The lower half of a slide-in battery case for a toy quadcopter. Datum: bay floor at the nose stop, centreline, y toward the tail, mm.

- Bay 18.4 wide, lower corners bevelled 1.7 at 45°, pads at the nose 18.2 apart, roof at z = 12.25. A 1.05 lid goes on top. The tail ends flush at y = 47.2.
- Holds a 15 × 30 × 9 pouch cell, needing 1.0 spare height; its tabs leave toward the nose at x = ±1.9, z = 7.4.
- Holds a 15.5 × 7.5 × 0.8 board, top at z = 10.9, with a 6.2 wide, 3.0 high socket beneath, opening at the nose. The contacts push it tailward; its edge must not touch the pouch.
- The bay's sprung barb is 6.9 wide and 1.0 high, with a 55° ramp from y = 41.4; the barb and floor end at y = 42.9.
- A fingertip pulls it out with up to 15 N.
- Must not enter upturned or tail first.
- 200,000 a year, no slides.

Three rooms in a row suit the contents: board, cell, and a tail pocket for the barb. ABS moulds stiff 1.05 mm walls and can be solvent cemented to its lid.

The tray is 18.0 mm wide and 11.05 mm high. The cell's room is 10.0 mm deep, which gives the spare 1.0 mm. A partition takes the contacts' push and keeps the board's edge off the pouch, with two 2.0 mm slots for the tabs. Ledges carry the board.

The lower corners are bevelled like the bay's, so an upturned case stops at the mouth. The nose is raked about 35°, which helps it find the way in.

Behind the cell a window lets the barb spring up, and the edge it catches is bevelled to lie flat on the ramp. At the tail a lip 11 mm wide and 1.2 mm thick hangs 4 mm down. It gives the fingertip its hold and blocks entry tail first. With 15 N at its end the root sees 15 × 4/(11 × 1.2²/6) = 23 MPa, which ABS stands.

The part in build123d (millimetres):

```python
"""Battery tray. The brief's datum lies at y = -18.6, z = 9.6 here."""

import functools
import math
from build123d import *

PLAY = 0.12
SEAM_PLAN = [(0, -28.0), (3.0, -27.8), (5.6, -27.0), (7.2, -24.8), (8.1, -21.3), (9.0, -17.8), (9.85, -14.6), (11.3, -11.4), (13.3, -8.0), (14.3, -4.2), (14.4, -0.3),
             (13.9, 3.9), (12.3, 8.4), (10.0, 13.0), (8.7, 17.2), (8.0, 21.6), (7.5, 25.3), (6.0, 27.8), (3.1, 28.5), (0, 28.6)]
BAY_FRONT = -18.6
BAY_FLOOR = 9.6
BAY_KEY = 1.7  # the lower corners of bay and battery are bevelled, so an upturned battery stops at the mouth
LATCH_RAMP = 55
BOARD_T = 0.8
CELL_SIZE, CELL_FRONT, CELL_END_PLAY = (15.0, 30.0, 9.0), -8.5, 0.35
CELL_ROOM = 1.0  # 0.1 for the tape, and 10% of the cell's thickness for it to swell
CASE_WALL, CASE_HALF, CASE_FRONT, CASE_BACK = 1.05, 9.0, BAY_FRONT, SEAM_PLAN[-1][1]
CASE_RIM = BAY_FLOOR + CASE_WALL + CELL_SIZE[2] + CELL_ROOM
CASE_NOSE_Z, CASE_CHEEK_RISE = 16.0, 7.6  # the lower edge of the raked nose, and how far the corner bevels climb toward it
PARTITION_BACK, BULKHEAD_BACK = CELL_FRONT - CELL_END_PLAY, CELL_FRONT + CELL_SIZE[1] + CELL_END_PLAY + CASE_WALL + 0.1
GUARD_FRONT, GUARD_BACK, GUARD_HALF, GUARD_TOP = CASE_FRONT + CASE_WALL + 0.05, PARTITION_BACK - CASE_WALL - 0.1, 7.75, CASE_RIM - 0.15  # protection board
CELL_TAB_X = 1.9
CELL_TAB_Z = 17.0
CELL_TAB_SLOT = 2.0
CASE_DRAFT, CASE_TAIL_R, CASE_NOSE_R, TAIL_WALL = 0.6, 3.0, 0.6, 1.2
PULL_LIP_WIDTH, PULL_LIP, CATCH_BEVEL = 11.0, 4.0, 0.4
SOCKET_SIZE = (6.2, 4.4, 3.0)
SOCKET_Z = GUARD_TOP - BOARD_T - SOCKET_SIZE[2]


def tan(degrees):
    return math.tan(math.radians(degrees))


def prism(plane, points, start, end):
    """A polygon on a plane, extruded from start to end along the plane's normal."""
    with BuildPart() as solid:
        with BuildSketch(plane.offset(start)):
            with BuildLine():
                Polyline(*points, close=True)
            make_face()
        extrude(amount=end - start, dir=plane.z_dir)
    return solid.part


def drafted_box(x0, x1, y0, y1, z0, z1, grow):
    """A box whose sides stand further out by grow at z1 than at z0."""
    with BuildPart() as solid:
        for z, more in ((z0, 0), (z1, grow)):
            with BuildSketch(Plane.XY.offset(z)):
                with Locations(((x0 + x1) / 2, (y0 + y1) / 2)):
                    Rectangle(x1 - x0 + 2 * more, y1 - y0 + 2 * more)
        loft(ruled=True)
    return solid.part


def case_plan(inset=0.0):
    with BuildSketch() as outline:
        with Locations((0, (CASE_FRONT + CASE_BACK) / 2)):
            Rectangle(2 * (CASE_HALF - inset), CASE_BACK - CASE_FRONT - 2 * inset)
        fillet(outline.vertices().group_by(Axis.Y)[-1], CASE_TAIL_R - inset)
        fillet(outline.vertices().group_by(Axis.Y)[0], max(CASE_NOSE_R - inset, 0.45))
    return outline.sketch


def case_body(inset=0.0, front=None, back=None):
    """The tray as one solid, with its raked nose and bevelled lower corners; with an inset, the room inside, between two walls."""
    knee = Vector(CASE_HALF - BAY_KEY, CELL_FRONT - CASE_WALL, BAY_FLOOR)
    run = knee.Y - CASE_FRONT
    facets = [(knee, (0, (BAY_FLOOR - CASE_NOSE_Z) / run, -1))]
    for side in (1, -1):
        facets += [((side * knee.X, knee.Y, knee.Z), (side, -rise / run, -1)) for rise in (0, CASE_CHEEK_RISE)]
    with BuildPart() as body:
        with BuildSketch(Plane.XY.offset(CASE_RIM)):
            add(case_plan(inset))
        extrude(amount=BAY_FLOOR + inset - CASE_RIM, taper=CASE_DRAFT)
        for point, normal in facets:
            split(bisect_by=Plane(point, z_dir=normal).offset(-inset), keep=Keep.BOTTOM)
        for y, way in ((front, -1), (back, 1)):
            if y is not None:
                split(bisect_by=Plane((0, y, CASE_RIM), z_dir=(0, way, -tan(CASE_DRAFT))), keep=Keep.BOTTOM)
    return body.part


def tail_window():
    """The opening in the tail's floor that the latch springs into."""
    lean = (CASE_RIM - BAY_FLOOR) * tan(CASE_DRAFT)
    return drafted_box(-PULL_LIP_WIDTH / 2, PULL_LIP_WIDTH / 2, BULKHEAD_BACK, CASE_BACK - TAIL_WALL - lean, BAY_FLOOR, CASE_RIM, lean)


def socket_notch():
    half = SOCKET_SIZE[0] / 2 + PLAY
    return drafted_box(-half, half, CASE_FRONT - 0.3, CASE_FRONT + CASE_WALL + 0.2, SOCKET_Z - 0.1, CASE_RIM, 0.25)


@functools.cache
def make_battery_tray():
    """Three rooms: the protection board's, the cell's and the tail pocket. The partition takes the plug's push and keeps the board's edge from the pouch."""
    lean = (CASE_RIM - BAY_FLOOR) * tan(CASE_DRAFT)
    with BuildPart() as ledges:  # under the protection board
        for y in (GUARD_FRONT + 1.4, GUARD_BACK - 2.0):
            add(drafted_box(GUARD_HALF - 0.55, CASE_HALF, y, y + 1.0, BAY_FLOOR, GUARD_TOP - BOARD_T, -0.09))
        mirror(about=Plane.YZ)
    with BuildPart() as rooms:
        add(case_body(CASE_WALL, back=PARTITION_BACK - CASE_WALL))
        add(ledges.part, mode=Mode.SUBTRACT)
        add(case_body(CASE_WALL, PARTITION_BACK, CELL_FRONT + CELL_SIZE[1] + CELL_END_PLAY))
        add(case_body(TAIL_WALL, BULKHEAD_BACK - lean))
        for side in (1, -1):  # slots for the cell's tabs
            add(drafted_box(side * CELL_TAB_X - CELL_TAB_SLOT / 2, side * CELL_TAB_X + CELL_TAB_SLOT / 2, GUARD_BACK, CELL_FRONT, CELL_TAB_Z - 0.7, CASE_RIM, 0.05))
    with BuildPart() as tray:
        add(case_body())
        add([rooms.part, tail_window(), socket_notch()], mode=Mode.SUBTRACT)
        bevel = [(BULKHEAD_BACK - CATCH_BEVEL / tan(LATCH_RAMP), BAY_FLOOR), (BULKHEAD_BACK, BAY_FLOOR), (BULKHEAD_BACK, BAY_FLOOR + CATCH_BEVEL)]
        add(prism(Plane.YZ, bevel, -PULL_LIP_WIDTH / 2, PULL_LIP_WIDTH / 2), mode=Mode.SUBTRACT)  # the catch lies flat on the latch's ramp
        with BuildSketch(Plane.XY.offset(BAY_FLOOR)):  # a fingertip behind this lip draws the battery out; it also bars the way in tail first
            with Locations((0, CASE_BACK - lean - TAIL_WALL / 2)):
                RectangleRounded(PULL_LIP_WIDTH, TAIL_WALL, 0.4)
        extrude(amount=-PULL_LIP, taper=CASE_DRAFT)
    return tray.part


result = make_battery_tray()
```
